- Job: closes the top of a quadcopter's centre frame and carries its electronics. 600 a year.
- Datum: frame centre, nose toward -y, mm.
- Below, on M3 screws: arm pivots (±70.0, -51.6), (±51.6, 70.0); posts (±68.9, -88.1), (±66.1, -39.8), (±88.1, 68.9), (±43.1, 79.0); leg pillars (±59, 0), (±79, 0).
- Battery-socket block, 60 x 12, under the plate at y = 108, clear of the lower frame, which ends at y = 97: M3 at (±9, 108).
- Above, M3: circuit board (±26, -55), (±26, 46); canopy posts (±43, -82), (±35, 91). M2.5: mast foot (52.5, 6.5), (52.5, 19.5).
- Leads with plugs, in grommets for 14 mm holes in 2 mm plate: (66, 24), (-66, -24), (56, -21), and on each diagonal 69 from the centre.
- Two battery leads, 5 mm thick, from the sockets up through the plate to the circuit board at (±8, 55).
- Load: 395 N sideways at each leg's pillar in a hard landing; 27 N lift on each arm, 400 from the centre.
- Must not short the board above it.

The largest loads, from the legs, act in the plate's own plane, and a live board sits just above it, so I use flat phenolic laminate, which insulates. The grommets fix it at 2 mm. All features go straight through, so one routing set-up makes it.

The outline is an octagon 194 mm across, with its corners cut just outside the arms' outer posts. A tail narrows from 80 to 64 mm and runs to y = 115, so that it covers the socket block behind the lower frame. Corners are rounded by 6 mm.

M3 holes are 3.4 mm: the plate closes over 16 pivots, posts and pillar threads at once, and this play lets them all start. The M2.5 holes are 2.9.

Seven 14 mm holes take the grommets. A 54 mm opening in the middle gives more way for leads, with a 36 x 34 window ahead of it and a 30 x 22 one behind, where the battery leads come up. Two scallops cut the front edge.

The part in build123d (millimetres):

```python
"""Upper plate."""

from build123d import *

M25_CLEAR = 2.9
M3_CLEAR = 3.4
PLATE_T = 2
PLATE_HALF, PLATE_CORNER = 97, 67
SCALLOP, SCALLOP_D = (53, -99), 17
TONGUE = [(40, PLATE_HALF), (32, 115)]  # the upper plate's tail, for the battery sockets
CENTRE_OPENING, ARM_LEAD_R = 54, 69  # ways for the leads
SERVO_WAY, GIMBAL_WAY, WAY_D = (66, 24), (56, -21), 14  # every plug passes its grommet
VENTS = [(0, -62, 36, 34), (0, 56, 30, 22)]  # x, y, width, length
ARMS = [(-45, 1, 110), (45, 1, 45), (135, -1, 45), (225, -1, 110)]
TUBE_D = 16
FOLD_R = 86
FOLD_Y = 13
POST_D, SPREAD_STOP_X, FOLDED_STOP_X, STOP_PLAY = 5, 25, 9, 0.05  # the frame posts stop each arm, spread and folded
ROOT_SIDE = FOLD_Y + 6
ROOT_NOSE = -TUBE_D / 2 - 3
CANOPY_POSTS = [(side * x, y) for x, y in ((43, -82), (35, 91)) for side in (1, -1)]
MAST_AT = (52.5, 13)
FOOT_SCREW_Y = 6.5
CORE_HOLES = [(x, y) for y in (-55, 46) for x in (26, -26)]
SOCKET_Y = 108
SOCKET_SCREW_X = 9
BLOCK_X = (48, 90)
BLOCK_TOP_SCREWS = (20, 13)
PILLAR_X = sum(BLOCK_X) / 2


def outline(points, radius=0, plane=Plane.XY):
    """A closed outline through points, with rounded corners."""
    with BuildSketch(plane) as sketch:
        with BuildLine():
            Polyline(*points, close=True)
        make_face()
        if radius:
            fillet(sketch.vertices(), radius)
    return sketch.sketch


def mirrored(points):
    """An outline's right half, and its mirror image."""
    return [*points, *((-x, y) for x, y in reversed(points))]


def on_arm(arm, x, y):
    """A place in plan, x out along an arm and y toward the side to which it folds."""
    heading, hand, _ = arm
    place = Vector(x, hand * y).rotate(Axis.Z, heading)
    return place.X, place.Y


def about_pin(arm, x, y, turn):
    """A place of an arm, measured from its fold pin, when it is folded by turn."""
    place = Vector(x, y).rotate(Axis.Z, turn)
    return on_arm(arm, FOLD_R + place.X, FOLD_Y + place.Y)


FOLD_PINS = [on_arm(arm, FOLD_R, FOLD_Y) for arm in ARMS]
FRAME_POSTS = [*(about_pin(arm, SPREAD_STOP_X, ROOT_NOSE - FOLD_Y - POST_D / 2 - STOP_PLAY, 0) for arm in ARMS),
               *(about_pin(arm, FOLDED_STOP_X, ROOT_SIDE - FOLD_Y + POST_D / 2 + STOP_PLAY, arm[2]) for arm in ARMS)]
SOCKET_SCREWS = [(side * SOCKET_SCREW_X, SOCKET_Y) for side in (1, -1)]
FOOT_SCREWS = [(MAST_AT[0], MAST_AT[1] + end * FOOT_SCREW_Y) for end in (1, -1)]
FRAME_SCREWS = FOLD_PINS + FRAME_POSTS
PILLAR_SCREWS = [(side * PILLAR_X + a * BLOCK_TOP_SCREWS[0] / 2, 0) for side in (1, -1) for a in (1, -1)]
LEAD_WAYS = [SERVO_WAY, (-SERVO_WAY[0], -SERVO_WAY[1]), GIMBAL_WAY]


def plate_outline(tail=()):
    """The plate's eight-sided outline with its tail, scalloped beside the front arms."""
    with BuildSketch() as sketch:
        add(outline(mirrored([(PLATE_CORNER, -PLATE_HALF), (PLATE_HALF, -PLATE_CORNER), (PLATE_HALF, PLATE_CORNER), (PLATE_CORNER, PLATE_HALF), *tail]), 6))
        with Locations(*mirrored([SCALLOP])):
            SlotCenterToCenter(16, SCALLOP_D, rotation=90, mode=Mode.SUBTRACT)
        with Locations(*LEAD_WAYS):
            Circle(WAY_D / 2, mode=Mode.SUBTRACT)
        for x, y, width, length in VENTS:
            with Locations((x, y)):
                RectangleRounded(width, length, 6, mode=Mode.SUBTRACT)
    return sketch.sketch


with BuildPart() as part:
    extrude(plate_outline(TONGUE), PLATE_T)
    Hole(CENTRE_OPENING / 2)
    with PolarLocations(ARM_LEAD_R, 4, 45):
        Hole(WAY_D / 2)
    with Locations(*FRAME_SCREWS, *PILLAR_SCREWS, *SOCKET_SCREWS, *CORE_HOLES, *CANOPY_POSTS):
        Hole(M3_CLEAR / 2)
    with Locations(*FOOT_SCREWS):
        Hole(M25_CLEAR / 2)

result = part.part
```
